A 1.5 mm copper wire coil, 108 mm long over its end margins, is wound on this former, which ends up round the upper limb of a transformer core. The limb is 60 x 42 mm in section, its two halves are pushed in from either end, and a 19 x 0.6 mm steel strap is then threaded through along its top face. The core's legs are 120 mm apart, and each carries a 3 mm soft wrap that must finish level on the former's ends. Resin is later cast round everything under pressure at 140 °C and must not reach the limb. One goes into each of 3,000 transformers a year.

It has to be stiff under winding tension, insulating, and sound at 140 °C. Glass cloth and epoxy, wound on a steel mandrel, gives all three and an accurate bore.

The bore is 61.4 x 43.4 mm, 0.7 mm clear of the limb on every side. The 0.6 mm strap passes with 0.1 mm to spare, so the limb still sits closely.

Outside, the tube stands 3 mm off the steel to meet the wrap on the legs, which leaves a 2.3 mm wall. Its outer corners have a 3 mm radius, so the wire isn't bent over a sharp edge.

A length of 114 mm fills the space between the wrapped legs. That closes the way for resin to the limb and leaves 3 mm beyond each end of the coil.

The model, in FreeCAD:

```python
"""Coil tube. Its bore comes off a steel mandrel, with room for the band."""

import FreeCAD as App
import Part
from FreeCAD import Vector

WINDOW_L = 120
STACK = 60
LIMB = 42
PAD = 3
TUBE_IN = 0.7
TUBE_OUT = PAD
TUBE_L = WINDOW_L - 2 * PAD
inner = TUBE_IN
outer = TUBE_OUT
length = TUBE_L


def rounded_block(width, height, radius):
    corner = Vector(-length / 2, -width / 2, -height / 2)
    block = Part.makeBox(length, width, height, corner)
    long_edges = [e for e in block.Edges if abs(e.CenterOfMass.x) < 0.001]
    return block.makeFillet(radius, long_edges)


layer = rounded_block(STACK + 2 * outer, LIMB + 2 * outer, outer)
layer = layer.cut(rounded_block(STACK + 2 * inner, LIMB + 2 * inner, inner))

result = layer
Part.show(result)
```
